Background: a beginner's toy quadcopter looks like a swept flying wing. This part is that wing, and also its bumper against walls, furniture and faces. Heights are from the floor, positions from the centre, nose to -y, in mm.

- It pushes down over four plastic duct rings at (0, ±43.5) and (±40, 0), 41.7 across outside at z 18 and 41.5 at z 26, and must stay on them by itself during assembly.
- The frame's beams between the rings reach up to z 21.
- A central pod, 23.6 wide, must stay open above, from front ring to rear ring.
- A canopy's lower edges press on the wing's top at x = ±17, at z 25.75.
- The two side ducts take marked propellers and need a matching mark that can be seen from below.
- Within 250 span and 180 length; 10 g at most.
- 200,000 a year.

A bumper that may touch a face should be soft right through, so the wing is solid bead foam, fused by steam in a mould. About 60 cm³ at 35 g/l is 2.1 g.

It is 8 mm thick, from z 18 to z 26. A recess 3 mm deep takes the frame's beams and leaves 5 mm of foam above them, while nose, tips and edges stay solid. The top lies 0.25 mm above the canopy's edges, so they sink in and close the gap.

Each bore is 0.45 mm a side under its ring, about 2%, which foam can stretch to; a wider mouth below lets it start. The pod's opening is 23.8 mm wide. Recess and opening have 2° of draft.

The leading edge is rounded and the trailing edge is a flat bevel. Two low shoulders flank the rear duct. A raised dot in the recess roof marks each side duct.

The model, in CadQuery:

```python
"""Wing."""

import math
import cadquery as cq

ROTOR_X, ROTOR_Y = 40, 43.5
ROTORS = {
    "front": dict(at=(0, -ROTOR_Y), arm=90, hand=-1, blade=6),
    "right": dict(at=(ROTOR_X, 0), arm=180, hand=1, blade=-35),
    "rear": dict(at=(0, ROTOR_Y), arm=270, hand=-1, blade=-32),
    "left": dict(at=(-ROTOR_X, 0), arm=0, hand=1, blade=15),
}
AXES = [r["at"] for r in ROTORS.values()]
Z_FRAME = 18
Z_RIM = 19
Z_ROOF = 21
Z_DECK = 26
Z_KEEL = Z_FRAME
DRAFT, FOAM_DRAFT = 0.7, 2
PLAY, ROOM = 0.1, 0.2  # a side: close, and free
RIM = [(0, -88, 3), (111.5, 30.8, 4), (99.8, 44, 3), (74.6, 22, 11), (33.8, 61.5, 3.5), (28, 55.2, 0), (26, 57, 0), (0, 77.5, 3)]
DECK = [(0, -72, 4), (103.2, 33.4, 0.6), (102, 34.6, 0.6), (73.8, 10.2, 11), (33.5, 49, 1), (29, 43, 0), (25, 56.2, 0), (0, 75.8, 2.5)]
BEVELLED = (2, 3, 4, 5)  # corners of the trailing edge, which rises in a flat bevel; the others rise in a round
KEEL_ROUND = 1
RECESS = [(0, -56, 0), (13.5, -56, 0), (74, 8.5, 4), (38, 43, 4), (32, 35, 4), (0, 35, 0)]  # for the frame; 5 mm of foam stay over it
RECESS_ROUND, OPENING_W = 1.5, 23.8
SHOULDER = [(13.5, 53.4, 0), (21.8, 63, 2), (30.7, 56.4, 2), (30.7, 43.6, 4), (26.4, 39.6, 5), (16, 39, 0)]
SHOULDER_RISE, SHOULDER_ROUND, SEAM = 0.8, 0.6, 0.9
BORE_GRIP, BORE_LEAD = 0.45, 0.5  # each bore is 2% under its ring
DOT_AT, DOT_D, DOT_H = (48, 24), 4, 1  # a dot beside each anticlockwise duct, as on its propeller
HUMP_L = 70
DUCT_D, RING_WALL = 40, 0.85


def lean(height, angle=DRAFT):
    return height * math.tan(math.radians(angle))


def both_sides(half):
    return [*half, *[(-x, y, r) for x, y, r in half[-2:0:-1]]]


def inset(corners, d):
    """The corners of an anticlockwise outline, moved inward by d."""
    moved = []
    for (x0, y0, _), (x, y, r), (x1, y1, _) in zip(corners[-1:] + corners, corners, corners[1:] + corners[:1]):
        a, b = cq.Vector(y0 - y, x - x0).normalized(), cq.Vector(y - y1, x1 - x).normalized()
        shift = (a + b) * (d / (1 + a.dot(b)))
        moved.append((x + shift.x, y + shift.y, r and r - math.copysign(1, a.cross(b).z) * d))
    return moved


def outline(corners, z):
    """A level face through corners (x, y, radius)."""
    points = [cq.Vector(x, y, 0) for x, y, _ in corners]
    face = cq.Face.makeFromWires(cq.Wire.makePolygon(points, close=True)).clean()
    for point, (_, _, r) in zip(points, corners):
        if r:
            corner = min(face.Vertices(), key=lambda v: (v.Center() - point).Length)
            face = face.fillet2D(r, [corner])
    return face.moved(cq.Location((0, 0, z)))


def skin(wide, narrow, z_wide, z_narrow, bevelled=(), steps=7):
    """A loft from a wide outline to a narrow one: on a quarter ellipse, or on a bevel with a blunt edge."""
    first, last, blunt = math.radians(8), math.radians(80), 0.15
    sections = []
    for k in range(steps):
        t = first + (last - first) * k / (steps - 1)
        rise = (math.sin(t) - math.sin(first)) / (math.sin(last) - math.sin(first))
        on_round = (math.cos(first) - math.cos(t)) / (math.cos(first) - math.cos(last))
        on_bevel = 0.1 * rise + 0.9 * (math.hypot(rise, blunt) - blunt) / (math.hypot(1, blunt) - blunt)
        shares = [on_bevel if min(i, len(wide) - i) in bevelled else on_round for i in range(len(wide))]
        corners = [tuple(p + (q - p) * f for p, q in zip(a, b)) for a, b, f in zip(wide, narrow, shares)]
        sections.append(outline(corners, z_wide + (z_narrow - z_wide) * rise).outerWire())
    return cq.Workplane(obj=cq.Solid.makeLoft(sections))


def raised(face, height, taper=0):
    """A body from a level face upward."""
    return cq.Workplane(obj=cq.Solid.extrudeLinear(face, cq.Vector(0, 0, height), taper))


def ring_r(z):
    """A duct ring's outside."""
    return DUCT_D / 2 + RING_WALL - lean(z - Z_FRAME)


rim, shoulder = both_sides(RIM), SHOULDER[::-1]
bore = ring_r(Z_DECK)
pad = skin(shoulder, inset(shoulder, SHOULDER_ROUND), Z_RIM, Z_DECK + SHOULDER_RISE).union(
    skin(shoulder, inset(shoulder, KEEL_ROUND / 2), Z_RIM, Z_KEEL, steps=4)
)
wing = skin(rim, both_sides(DECK), Z_RIM, Z_DECK, BEVELLED).union(
    skin(rim, inset(rim, KEEL_ROUND), Z_RIM, Z_KEEL, steps=4)
)

# a low shoulder each side of the rear duct, set off by a seam
seam = raised(outline(inset(shoulder, SHOULDER_ROUND / 2 - SEAM), Z_DECK - SEAM), SEAM + 1)
wing = wing.cut(seam).cut(seam.mirror("YZ"))
wing = wing.union(pad).union(pad.mirror("YZ"))

# recess for the frame; nose, edges and tips are solid
recess = raised(outline(both_sides(RECESS), Z_KEEL), Z_ROOF - Z_KEEL, FOAM_DRAFT)
wing = wing.cut(recess.edges(">Z").fillet(RECESS_ROUND))
for side in (1, -1):
    dot = cq.Solid.makeCone(
        (DOT_D - 2 * DOT_H) / 2, DOT_D / 2, DOT_H, cq.Vector(side * DOT_AT[0], DOT_AT[1], Z_ROOF - DOT_H)
    )
    wing = wing.union(cq.Workplane(obj=dot))

# bores that grip the duct rings, with a lead-in from below
throat, tight, mouth = Z_ROOF + BORE_LEAD, bore - BORE_GRIP, Z_DECK - BORE_LEAD
top, low, free = Z_DECK + 1, Z_KEEL - 1, ring_r(Z_ROOF) + PLAY
duct = (
    cq.Workplane("XZ")
    .polyline([
        (0, low),
        (free + lean(Z_ROOF - ROOM - low, FOAM_DRAFT), low),
        (free, Z_ROOF - ROOM),
        (tight, throat),
        (tight + lean(mouth - throat, 1), mouth),
        (bore + PLAY, Z_DECK - PLAY),
        (bore + PLAY + lean(top - Z_DECK, 1), top),
        (0, top),
    ])
    .close()
    .revolve(360, (0, 0, 0), (0, 1, 0))
)
for x, y in AXES:
    wing = wing.cut(duct.translate((x, y, 0)))

# opening for the pod, from duct to duct
side = [(OPENING_W / 2 + BORE_LEAD, Z_ROOF), (OPENING_W / 2, throat), (OPENING_W / 2 + lean(top - throat, FOAM_DRAFT), top)]
opening = (
    cq.Workplane("XZ")
    .polyline([*side, *[(-x, z) for x, z in side[::-1]]])
    .close()
    .extrude(HUMP_L / 2, both=True)
)
wing = wing.cut(opening)

result = wing
```
